Two flat cables lie coiled on edge round the swivel of an AGV's drive unit, and this piece is the floor they slide on as the unit turns ±90°. Measure from the swivel's axis. A fixed sleeve of 68 mm diameter passes through the middle. The unit, with this floor on it, also tilts 4.35° either way about a point 88 mm below the floor's top face. The coil is held in by a 12 mm high tube of 90 mm outside diameter with a 2 mm wall, and outside by two 2 mm rims of 96 mm inner radius. Each rim ends in a straight tail 44 mm long that leads a cable off toward its motor's socket; the sockets are at (-38, 112) and (38, -112). The tyres' inner faces are 100 mm to each side. M4 threads wait at (70, 99) and (-70, -99). Annual need is 300.

It carries only cables, so 2 mm DC01 is enough, laser-cut as one flat ring and powder-coated after the tube and rims are welded on. Its edges are broken, because the cables rub past them.

The central hole is 86 mm, level with the tube's bore and 9 mm clear of the sleeve. Tilting moves the floor 88 × sin 4.35° = 6.7 mm sideways, and the tube's top, 12 mm higher, 100 × sin 4.35° = 7.6 mm. The tilted bore is also 0.1 mm narrower on each side, so 1.3 mm still remains there.

Outside, the ring ends at 98 mm radius. That just carries the rims' 2 mm wall and stays 2 mm from the tyres. Two straight-sided extensions, opposite each other, support the tails and the cables leaving along them. Two 16 mm wide ears reach out to the M4 threads; they are the only fixings.

CAD program (OpenSCAD, mm):

```openscad
// Loom tray.

$fn = 360;

SHEET = 2;
HEAVY = 8;
SIDE_X = 66;
CENTRES = 90;
GUARD_SCREWS = [99, 132];
LOOM_RIMS = [45, 96];
LOOM = [12, 5];  // a cable's width and thickness
LOOM_GUIDE = 44;  // length of the rim's tail, which leads it out of the trough
LOOM_OUT = LOOM_RIMS[1] - LOOM[1] / 2;
MOTOR_SOCKET_AT = [-38, CENTRES + 22];
LOOM_EXIT = atan2(MOTOR_SOCKET_AT[1], MOTOR_SOCKET_AT[0]) + acos(LOOM_OUT / norm(MOTOR_SOCKET_AT));

CLEAR_M4 = 4.5;
LOOM_TRAY_SCREWS = [for (s = [-1, 1]) [s * (SIDE_X + HEAVY / 2), s * GUARD_SCREWS[0]]];
LOOM_EXITS = [for (turn = [180, 0]) LOOM_EXIT + turn];

inner = LOOM_RIMS[0];
outer = LOOM_RIMS[1];

// A rectangle between two corners.
module area(x0, y0, x1, y1, radius = 0) {
    translate([min(x0, x1), min(y0, y1)])
        offset(r = radius)
            offset(delta = -radius)
                square([abs(x1 - x0), abs(y1 - y0)]);
}

module circles(points, d) {
    for (p = points)
        translate(p)
            circle(d = d);
}

module tray() {
    linear_extrude(SHEET)
        difference() {
            union() {
                circle(outer + SHEET);
                for (a = LOOM_EXITS)
                    rotate(a)
                        area(0, -LOOM_GUIDE, outer + SHEET, 0);
                for (p = LOOM_TRAY_SCREWS)
                    rotate(atan2(p[1], p[0]))
                        area(0, -8, norm(p) + 8, 8, 5);
            }
            circles([[0, 0]], 2 * (inner - SHEET));
            circles(LOOM_TRAY_SCREWS, CLEAR_M4);
        }
}

tray();
```
